Two identical electrodes, one on each of two facing plates, mesh without touching and set the capacitance of a vacuum capacitor. The plates' faces come as close as 13 mm and part to 25 mm. Each plate can take a groove up to 1.5 mm deep, cut to suit the electrode, anywhere between 20 and 64 mm in diameter. Each millimetre of overlap must give at least 25 pF. The pair has to stand 10 kV in vacuum, although build errors and play may take 0.4 mm from the gap at the very worst. A unit uses two, so 2,000 are needed a year, and there is no money for sets of press dies.

Nested cylinders would need a tool for each diameter. A spiral needs one strip, and the same piece turned by 180° is its partner.

I take OFHC copper strip, 0.4 × 13 mm, laser cut and rolled with a spacer strip that stays in until the spiral is brazed to its plate. One millimetre sits in the groove; the 12 mm above it stops 1 mm short of the other plate.

Nine turns, with a 0.7 mm gap to the partner, give about 28 pF per mm. The nominal field is 10 / 0.7 = 14 kV/mm, and 0.3 mm is left if every error adds up.

The turns are half circles about two centres 1.2 mm apart, joined by 0.5 mm straights, which keeps the gap even all round. The smallest radius is 11.5 mm, easy to roll. The strip's end corners are rounded to 2 mm and the surface is electropolished, since sharp points start breakdown.

The part in FreeCAD (millimetres):

```python
"""Spiral."""

import FreeCAD as App
import Part
from FreeCAD import Vector

STRIP_T, STRIP_H, GAP = 0.4, 13, 0.7
SPIRAL_R, HALF_TURNS = 11.5, 18  # middle of the strip in the first half turn
SPIRAL_FLAT = 0.5  # straight between two half turns
STRIP_CORNER_R = 2  # against field emission
SPIRAL_STEP = STRIP_T + GAP
SPIRAL_RADII = [SPIRAL_R + k * SPIRAL_STEP for k in range(HALF_TURNS)]


def along_spiral(across):
    """The edges of a line along the spiral, offset outwards from the middle of the strip."""
    edges = []
    last = None
    for k, radius in enumerate(SPIRAL_RADII):
        side = (-1) ** k
        r = side * (radius + across)
        centre = Vector(-side * SPIRAL_STEP / 2, side * SPIRAL_FLAT / 2, 0)
        start, middle, end = [centre + v for v in (Vector(r, 0, 0), Vector(0, r, 0), Vector(-r, 0, 0))]
        if last is not None:
            edges.append(Part.makeLine(last, start))
        edges.append(Part.Arc(start, middle, end).toShape())
        last = end
    return edges


half = STRIP_T / 2
outer = along_spiral(half)
inner = along_spiral(-half)
inner_end = Part.makeLine(outer[0].Vertexes[0].Point, inner[0].Vertexes[0].Point)
outer_end = Part.makeLine(outer[-1].Vertexes[-1].Point, inner[-1].Vertexes[-1].Point)
outline = Part.Wire(outer + [outer_end] + inner[::-1] + [inner_end])
spiral = Part.Face(outline).extrude(Vector(0, 0, STRIP_H))

# only the edges across the strip, at its two ends, are as long as it is thick
ends = [e for e in spiral.Edges if abs(e.Length - STRIP_T) < 1e-4]
spiral = spiral.makeFillet(STRIP_CORNER_R, ends)

result = spiral
Part.show(result)
```
